A drive rail has a slot along its top that must stay closed to lint and fluids while a steel lug travels through it. Seen from the slot's centre plane, this seal serves one side. The rail's edge lies at 7 mm, its top wall is 2.5 mm thick, and its top is flat out to 14 mm and then rounds away. Near each end of the rail a plastic cover's skirt stands 17 mm out, its lower edge 0.2 mm above the rail. From one skirt's closed end to the other's, the opening is 680 mm long. The lug is 4 mm thick, runs on the centre plane at 15 mm/s and passes some 670,000 times in five years. A slide passes 2.5 mm below the rail's top wall, and other parts pass 10 mm above the rail. Disinfectant reaches the seal. The machines use 5,000 a year.

But for the foot's rounded corners the section is the same all along, so this is an extruded rubber profile cut to length. EPDM stands up to ageing and water-based disinfectants.

One profile does three jobs. A channel fits over the rail's 2.5 mm edge. It is just as wide, so it doesn't squeeze the edge, and is glued to it. Its lower arm reaches 6 mm under the wall and is 1.5 mm thick, which leaves 1 mm to the slide. A foot lies on the rail and reaches 17.2 mm from the centre, so it presses 0.2 mm against the cover's skirt and seals there.

From the foot a blade leans up to the centre plane, where it meets its partner 6.8 mm above the rail. It is only about 1.5 mm thick at its root and 1.1 mm at the tip, since so low a blade must turn further to let the lug by. The lug pushes each tip aside by only 2 mm, and a notch under the root lets the blade bend there.

At 681 mm it is 1 mm longer than the opening, so it presses 0.5 mm against each skirt's closed end. A lip that ended 5 mm short would leave a hole 5 mm long and 14 mm wide at each end, which would let lint and fluids into the rail. The foot's outer corners are rounded to 6 mm, like the skirts' corners. The covers stand on a welded frame, whose length may differ from the rail's by up to 3 mm, so the lip is cut 685 mm long, and trimmed on each machine to 1 mm more than the opening measured there. Its corners are rounded only then, since trimming takes off up to 7 mm.

The closed ends rise 7 mm above the rail, so they cover the ends of the blades with 0.2 mm to spare. Blades 8.5 mm high would leave a hole 2 mm wide and 1.5 mm high under the tips. A rim 2 mm high on each cover would close it, but would leave 1 mm at most to the parts that pass above. Wear over the full number of passes is to be tested.

CAD program (build123d, mm):

```python
"""Slot lip. x runs along the rail from the lip's middle, y = 0 is the slot's centre plane, and the rail's top lies at z = 48."""

from build123d import *

SLOT_W = 34
SLOT_ENDS = (-694, -14)
RAIL_W = 64
RAIL_TOP = 48
RAIL_WALL = 2.5
RAIL_R = 18
RAIL_GAP = 14
LIP_ENDS, LIP_TOP = (SLOT_ENDS[0] - 0.5, SLOT_ENDS[1] + 0.5), 54.8  # as trimmed: it presses on the skirts' closed ends, which stand 0.2 higher


def outline(points, plane=Plane.XY):
    """A sketch through corners (u, v), rounded where a corner is (u, v, radius)."""
    with BuildSketch() as sketch:
        Polygon(*[p[:2] for p in points], align=None)
        for u, v, radius in (p for p in points if len(p) > 2):
            fillet(sketch.vertices().sort_by_distance((u, v, 0))[0], radius)
    face = sketch.face()
    return plane * (face if face.normal_at().Z > 0 else -face)


def lip_section():
    """A channel that fits over the rail's edge, a foot that seals against the covers' skirts, and a blade that meets the other lip's."""
    edge, under, foot = RAIL_GAP / 2, RAIL_TOP - RAIL_WALL, SLOT_W / 2 + 0.2
    return outline([(13, under), (13, under - 1.5), (edge - 1.5, under - 1.5, 1), (edge - 1.5, RAIL_TOP + 1.5), (9, RAIL_TOP + 1.5), (9, RAIL_TOP + 2.1), (2.4, RAIL_TOP + 4, 6),
                    (0, LIP_TOP), (1.5, LIP_TOP), (3.9, RAIL_TOP + 5, 6), (foot, RAIL_TOP + 1.4), (foot, RAIL_TOP - 0.15), (RAIL_W / 2 - RAIL_R, RAIL_TOP),
                    (edge, RAIL_TOP), (edge, under)])


def lip_plan():
    """Seen from above; the foot's outer corners are rounded like the skirts' corners."""
    end, foot = (LIP_ENDS[1] - LIP_ENDS[0]) / 2, SLOT_W / 2 + 0.2
    return outline([(-end, -1), (end, -1), (end, foot, 6), (-end, foot, 6)])


with BuildPart() as lip:
    extrude(Plane.YZ * lip_section(), (LIP_ENDS[1] - LIP_ENDS[0]) / 2, both=True)
    extrude(lip_plan(), 99, both=True, mode=Mode.INTERSECT)

result = lip.part
```
